Thin wing skins wrinkle when the wing bends. This strip stands between the upper and lower skins and keeps them smooth.

Datum: x from the aircraft's centreline, y aft. The strip runs from (631, -68) at a boom rib to (1478, -58) at the tip cap. Its neighbours of the same kind lie 32 mm ahead and behind at the inboard end.

Wing surface: NACA 3412, leading edge y -130.9 and chord 308.7 at x 631; -82.6 and 241.8 at x 1478. The skins are 0.9 mm ABS.

Ribs cross at x 727, 1113.4 and 1451.8 (2 mm thick) and at 771.5 (4.6 mm). Each has a slot 3.5 mm wide, open at the top, with its floor 7 mm under the skin. A bundle of leads, 10 wide and 4 deep, crosses under the upper skin at x 665.

The skins see 0.25% strain at 3 g in mild air. At 55 °C they need to stay smooth only in level flight. Two per aircraft, 300 a year.

A 0.9 mm skin with 29 mm clear between strips buckles near 3.75 x (0.9/29)² = 0.36% strain, above the 0.25% expected. Leave this strip out and the clear width grows to 61 mm, so the limit falls to about 0.08%.

The strip only has to hold the skins apart, so rigid foam is enough and adds little mass. It is laser-cut from sheet, 3 mm thick to enter the ribs' slots with 0.5 mm to spare. Its edges follow both skins, less a glue line, so it tapers from about 33.5 to 20.4 mm high. The laser leaves them square, though, and the upper skin slopes by up to 16° near the tip: there a top edge set by the skin over its middle would stand 0.3 mm into the skin at its front corner. This edge is therefore set by the skin over its front corner, which puts it 0.2 mm lower inboard and 0.4 mm at the tip, and it needs no sanding. Gap-filling glue takes up the wedge behind, which is up to about 1 mm high at the rear corner. Both faces of the strip are alike, so the same piece, turned round, fits the other wing. The strip is 0.3 mm short at each end.

Strip and ribs are halved into each other. Four slots from below, 0.6 mm wider than their ribs, leave 6.4 to 6.6 mm of foam running over each one. The strip therefore stays in one piece and spaces the ribs during bonding. A rounded notch, 14 wide and 6 deep, in the top edge lets the leads through.

The model, in build123d:

```python
"""Outer stiffener B.

Drawn in its own frame: y runs outboard along the strip from its inboard end (the brief's x 631, y -68), x through its thickness (forward in the left wing, aft in the right), and z up from the wing's chord line.
"""

import math
from collections import namedtuple
from functools import cache
from build123d import *

laminate = 2
bond = 0.1  # glue line
Panel = namedtuple("Panel", "root tip lead_root lead_tip trail_root trail_tip thick camber flap_from flap_to flap_chord flap_nose lug throw arm horn")
span = 3000
tip_cap = 10
boom_x = 617
tail_slope = 30
apex_cap = 16
tail_length = boom_x / math.cos(math.radians(tail_slope))
wing = Panel(120, span / 2 - laminate - tip_cap, -160, -82, 189, 159, 0.12, 0.03, 742, 1483, 82, 10.2, 4, 20, 14, 25)
tail = Panel(38, tail_length - apex_cap, 1000, 1024, 1178, 1178, 0.10, 0, 100, 602, 63, 6.4, 3.4, 25, 12, 15)
flap_gap, tail_top_gap, hinge_inset = 14, 8, 31
skin = 0.9
plug_depth = 10
root_rib_w = 14
inner_rib_x = 370
boom_rib_w = 28
servo_rib_t = 4.6
plug_y = -88
link_length = 46
servo_t = 10
servo_ear_x = 24
servo_lead_y = 16
lid_y = (-15, 29)
lid_t = 1
Stiffener = namedtuple("Stiffener", "panel x0 x1 y0 y1")
stiffener_t, stiffener_lap, lead_x = 3, 7, 665
inner_bay, outer_bay = (wing.root + root_rib_w, boom_x - boom_rib_w / 2), (boom_x + boom_rib_w / 2, wing.tip - plug_depth)
stiffener_rows = {
    "Inner": [Stiffener(wing, inner_bay[0], inner_rib_x - laminate / 2, -132, -132), *(Stiffener(wing, *inner_bay, y, y) for y in (-103, -71, -40, -4, 25, 56, 87, 118, 149))],
    "Outer": [Stiffener(wing, outer_bay[0], 1140, -100, -84), *(Stiffener(wing, *outer_bay, *ys) for ys in ((-68, -58), (-36, -34), (-5, -5), (22, 22))), Stiffener(wing, wing.flap_from + 51, outer_bay[1], 50, 44),
              *(Stiffener(wing, outer_bay[0], wing.flap_from - flap_gap - laminate, y, y) for y in (54, 86, 118, 146))],
    "Tail": [Stiffener(tail, tail.flap_from + 51, tail.tip - plug_depth, *ys) for ys in ((1054, 1069), (1080, 1088))]}
stiffeners = {f"{bay} stiffener {letter}": row for bay, rows in stiffener_rows.items() for letter, row in zip("ABCDEFGHJK", rows)}


def spot(place, *point):
    return (place * Pos(*point)).position


def heading(place, *way):
    return spot(place, *way) - place.position


def edges_at(panel, x):
    share = (x - panel.root) / (panel.tip - panel.root)
    return panel.lead_root + share * (panel.lead_tip - panel.lead_root), panel.trail_root + share * (panel.trail_tip - panel.trail_root)


def foil_point(panel, x, u, side, depth=0.0):
    """A NACA four-digit section, with a trailing edge two skins thick; u is the share of the chord, side 1 or -1 the face."""
    lead, trail = edges_at(panel, x)
    chord = trail - lead

    def outside(u):
        half = 5 * panel.thick * (0.2969 * math.sqrt(u) - 0.126 * u - 0.3516 * u ** 2 + 0.2843 * u ** 3 - 0.1036 * u ** 4) * chord + skin * u
        mean = panel.camber * chord * (u * (0.8 - u) / 0.16 if u < 0.4 else (0.2 + 0.8 * u - u * u) / 0.36)
        return Vector(x, lead + u * chord, mean + side * half)

    if u in (0, 1):
        return Vector(x, trail, side * (skin - depth)) if u else Vector(x, lead + depth, 0)
    along = (outside(u + 1e-6) - outside(u - 1e-6)).normalized()
    return outside(u) + Vector(0, along.Z, -along.Y) * depth * side


def share_at(panel, x, y):
    lead, trail = edges_at(panel, x)
    return (y - lead) / (trail - lead)


def foil_z(panel, x, y, side, depth=0.0):
    return foil_point(panel, x, share_at(panel, x, y), side, depth).Z


def mid_z(panel, x, y):
    return (foil_z(panel, x, y, 1) + foil_z(panel, x, y, -1)) / 2


def mid_point(panel, x, y):
    return Vector(x, y, mid_z(panel, x, y))


def hinge_point(panel, x):
    return mid_point(panel, x, edges_at(panel, x)[1] - panel.flap_chord)


@cache
def flap_at(panel):
    """The frame of an aileron or ruddervator: x along its hinge from the horn's outer face, y toward the trailing edge."""
    start, end = hinge_point(panel, panel.flap_from), hinge_point(panel, panel.flap_to)
    aft = Vector(start.X, edges_at(panel, start.X)[1], 0) - start
    return Location(Plane(start, (end - start).normalized(), (end - start).cross(aft).normalized()))


def flap_skin(panel, x, y, side, depth=0.0):
    """The height of the skin in the flap's frame."""
    z = 0
    for _ in range(3):
        p = spot(flap_at(panel), x, y, z)
        z = spot(flap_at(panel).inverse(), p.X, p.Y, foil_z(panel, p.X, p.Y, side, depth)).Z
    return z


def flap_length(panel):
    return panel.flap_to - panel.flap_from - laminate


def lug_xs(panel):
    """The three hinges, in the flap's frame."""
    return [laminate + x for x in (hinge_inset, flap_length(panel) / 2, flap_length(panel) - hinge_inset)]


@cache
def servo_at(panel):
    """The servo's frame within the flap's: x along its shaft, and its flat side parallel to the lower skin."""
    ahead, behind = (flap_skin(panel, servo_ear_x, y - link_length, -1) for y in lid_y)
    slope = (behind - ahead) / (lid_y[1] - lid_y[0])
    z = ahead - slope * lid_y[0] + servo_t / 2 + lid_t
    return Pos(0, -math.sqrt(link_length ** 2 - (z - panel.arm + panel.horn) ** 2), z) * Rot(math.degrees(math.atan(slope)), 0, 0)


def bay_at(panel):
    return flap_at(panel) * servo_at(panel)


inside = skin + bond  # depth of the ribs' edges under the outer skin


def closing_xs(panel):
    """The middle of the rib that closes each end of the flap's bay."""
    return [panel.flap_from - flap_gap - laminate / 2] + [panel.flap_to + tail_top_gap + laminate / 2] * (panel is tail)


def stiffener_y(row, x):
    return row.y0 + (row.y1 - row.y0) * (x - row.x0) / (row.x1 - row.x0)


def lap_z(panel, x, y):
    """The floor of a rib's slot, on which a stiffener rests."""
    return max(foil_z(panel, x, y, 1, inside) - stiffener_lap, mid_z(panel, x, y))


def rib_crossings(panel, y):
    """The station and thickness of each rib that a stiffener at y may cross."""
    hinge, way = spot(flap_at(panel), lug_xs(panel)[0], 0, 0), heading(flap_at(panel), 0, 1, 0)
    flats = [*closing_xs(panel), lug_station(panel, 1), lug_station(panel, 2)] + [inner_rib_x] * (panel is wing)
    return [(hinge.X + (y - hinge.Y) * way.X / way.Y, servo_rib_t), *((x, laminate) for x in flats)]


def lug_station(panel, k):
    return spot(flap_at(panel), lug_xs(panel)[k], 0, 0).X


def lead_point(panel, x):
    """Where the servo's lead passes, x along the servo's shaft."""
    return spot(bay_at(panel), x, servo_lead_y, 0)


name = "Outer stiffener B"

row = stiffeners[name]
panel, stretch = row.panel, math.hypot(1, (row.y1 - row.y0) / (row.x1 - row.x0))

def edge(x, side):
    y = stiffener_y(row, x) - (stiffener_t / 2 if side > 0 else 0)  # the upper skin is lowest over the strip's front corner
    return (x - row.x0) * stretch, foil_z(panel, x, y, side, inside + bond)

xs = [row.x0 + 0.3 + (row.x1 - row.x0 - 0.6) * k / 4 for k in range(5)]
with BuildPart() as strip:
    with BuildSketch(Plane.YZ):
        Polygon(*(edge(x, -1) for x in xs), *(edge(x, 1) for x in xs[::-1]), align=None)
        for x, thick in rib_crossings(panel, stiffener_y(row, lug_station(panel, 0))):
            if row.x0 < x < row.x1:
                with Locations((edge(x, 1)[0], lap_z(panel, x, stiffener_y(row, x)) + bond)):
                    Rectangle(thick + 0.6, 60, align=(Align.CENTER, Align.MAX), mode=Mode.SUBTRACT)
        if row.x0 == outer_bay[0] and plug_y < row.y0 < lead_point(wing, 0).Y:
            with Locations(edge(lead_x, 1)):
                RectangleRounded(14, 12, 3, mode=Mode.SUBTRACT)  # for the leads of servo and compass
    extrude(amount=stiffener_t / 2, both=True)

result = strip.part
```
